- Closes the cable pocket on top of a robot's turntable, and comes off when the reducer screws or cables need attention.
- Datum: the pocket's centre, on the hub's top face.
- Pocket: 87 mm across. A cable way, 44 mm wide, runs from it toward +Y as far as an upright casting wall at Y 52.
- A second upright wall stands at Y −52. The hub's top face is 112 mm across.
- Threads: four M3 on a 95 mm circle, at 45° to the axes.
- The arm passes as little as 9 mm above the face when it leans fully back.
- No load beyond a hand's push. Indoors, IP40, visible from above.
- Quantity: 300 a year.

This is a lid with no load, so flat sheet is enough: 2 mm 5052, laser cut, deburred and painted like the castings round it.

The main outline is a circle of 51.3 mm radius. That covers the pocket with 7.8 mm of overlap and clears the wall at Y −52 by 0.7 mm. Toward +Y the circle alone would leave the corners of the cable way open, so the outline runs out there to a straight edge as wide as the way, 44 mm, with a 4 mm round at each end. It stops 0.7 mm short of the wall at Y 52, which is less than the 1 mm wire of the IP40 test.

Four 3.4 mm holes take the M3 screws and leave about 2 mm of metal to the edge. Button heads keep the top low.

The model, in CadQuery:

```python
"""Access cover."""

import math
import cadquery as cq


def circle_of(count, diameter, start=0.0):
    angles = [math.radians(start + 360 * k / count) for k in range(count)]
    return [(diameter / 2 * math.cos(a), diameter / 2 * math.sin(a)) for a in angles]


CLEAR = {2.5: 2.9, 3: 3.4, 4: 4.5, 5: 5.5, 6: 6.6, 8: 9, 10: 11}
HUB_COVER, HUB_SHEET, HUB_SCREWS = ((0, 0, 51.3), (22, 47.3, 4), (-22, 47.3, 4)), 2, circle_of(4, 95, 45)


def arcs(rounds):
    """Each round of an outline, as x, y, radius and the angles at which the outline enters and leaves it."""
    normals = [
        math.atan2(b[1] - a[1], b[0] - a[0]) - math.acos((a[2] - b[2]) / math.dist(a[:2], b[:2]))
        for a, b in zip(rounds, (*rounds[1:], rounds[0]))
    ]
    return [
        (x, y, r, a, a + (b - a) % math.tau)
        for (x, y, r), a, b in zip(rounds, (normals[-1], *normals), normals)
    ]


def outline(rounds):
    spots = [
        [(x + r * math.cos(t), y + r * math.sin(t)) for t in (a, (a + b) / 2, b)]
        for x, y, r, a, b in arcs(rounds)
    ]
    start, middle, end = spots[0]
    wire = cq.Workplane("XY").moveTo(*start).threePointArc(middle, end)
    for start, middle, end in spots[1:]:
        wire = wire.lineTo(*start).threePointArc(middle, end)
    return wire.close()


cover = (
    outline(HUB_COVER)
    .pushPoints(HUB_SCREWS)
    .circle(CLEAR[3] / 2)
    .extrude(HUB_SHEET)
)

result = cover
```
